On a hand-steered vehicle, a steering box with an upright output shaft moves the wheels through a link. This lever joins shaft and link. One per vehicle, 60 a year.

Interfaces, from the shaft's axis:
- Shaft: serrated to DIN 5481 30 × 34, with 15.4 mm of teeth. Above them is a collar 58 mm across; below, an M20 × 1.5 nut with a washer 60 mm across draws the lever against the collar.
- Link: its pin is a shoulder screw with an M10 thread 16 mm long, 145 mm from the shaft. It enters from below.
- Travel: 20° one way, 22.5° the other.
- Load: up to 490 N·m at the shaft, either way.
- It hangs under the floor, in road dirt.
- It must come off the shaft for service.

At 145 mm, 490 N·m puts 3.4 kN on the link's pin. The lever lies flat and is bent in its own plane, where plate is strong.

I cut it from 15.88 mm S355, which covers the whole serration and gives the M10 thread almost 16 mm to hold in. The teeth are broached after cutting. 36 teeth, 1.75 mm high and 15.4 mm long at 16.1 mm radius, bear 31 N/mm². If only two thirds of them touch, it is 47.

The 36 teeth are all alike, so without a mark nothing would show which is the right one when the lever goes back on after service. One tooth off turns it 10°, and its travel can become 10° one way and 32.5° the other. So it has a punch mark on its underside, 3 mm wide and 38 mm from the shaft's axis toward the pin, where the washer doesn't cover it. When the lever is first fitted and its travel is right, a line is cut across the shaft's end, pointing at the mark. One tooth off, the line misses the mark by 6.6 mm.

The hub end is broad enough to support the 60 mm washer all round, with at least 15 mm of metal outside the teeth. The worst section is through the hub: 490,000 N·mm / 9,900 mm³ = 50 N/mm². From there the sides taper toward the pin, as the moment falls. The outline is painted against dirt.

CAD program (FreeCAD, mm):

```python
"""Pitman arm. The origin lies on the shaft's axis at ground level, with z up; the lever's underside is at z = 142."""

import math
import FreeCAD as App
import Part
from FreeCAD import Vector

T16 = 15.88


def sin(degrees):
    return math.sin(math.radians(degrees))


def cos(degrees):
    return math.cos(math.radians(degrees))


def polar(radius, degrees):
    return radius * cos(degrees), radius * sin(degrees)


def prism(z, corners, height):
    """Extrudes an outline from a level."""
    points = [Vector(x, y, z) for x, y in corners]
    return Part.Face(Part.makePolygon(points + points[:1])).extrude(Vector(0, 0, height))


def upright_edges(shape, y):
    """The vertical edges at y."""
    return [e for e in shape.Edges
            if e.BoundBox.ZLength > T16 / 2 and abs(e.CenterOfMass.y - y) < 0.01]


PIN_FIT = 0.02
KINGPIN_Y = 425
ARM_Z = 142
LEVER = 135
GEARBOX = (530, -435)
SERRATION = (30.5, 34)
SERRATION_TEETH = 36
PITMAN_LENGTH = LEVER - KINGPIN_Y - GEARBOX[1]


def serration(play=0):
    """The outline of the sector shaft's teeth, or with play that of their hub."""
    pitch = 360 / SERRATION_TEETH
    return [polar(diameter / 2 + play, (k + part) * pitch) for k in range(SERRATION_TEETH) for part, diameter in zip((0, 0.5), SERRATION)]


def pitman_blank():
    end = PITMAN_LENGTH + 18
    blank = prism(ARM_Z, [(-36, -32), (36, -32), (17, end), (-17, end)], T16)
    blank = blank.makeFillet(26, upright_edges(blank, -32))
    blank = blank.makeFillet(16, upright_edges(blank, end))
    blank = blank.cut(Part.makeCylinder(10 / 2, 40, Vector(0, PITMAN_LENGTH, ARM_Z - 20)))  # M10
    return blank.cut(Part.makeCylinder(30 / 2, 40, Vector(0, 0, ARM_Z - 20)))


part = pitman_blank()
part = part.cut(prism(ARM_Z - 20, serration(PIN_FIT), 40))
part = part.cut(Part.makeCone(1.5, 0, 1.5, Vector(0, 38, ARM_Z)))  # punch mark, clear of the washer; a line on the shaft's end points at it

result = part
Part.show(result)
```
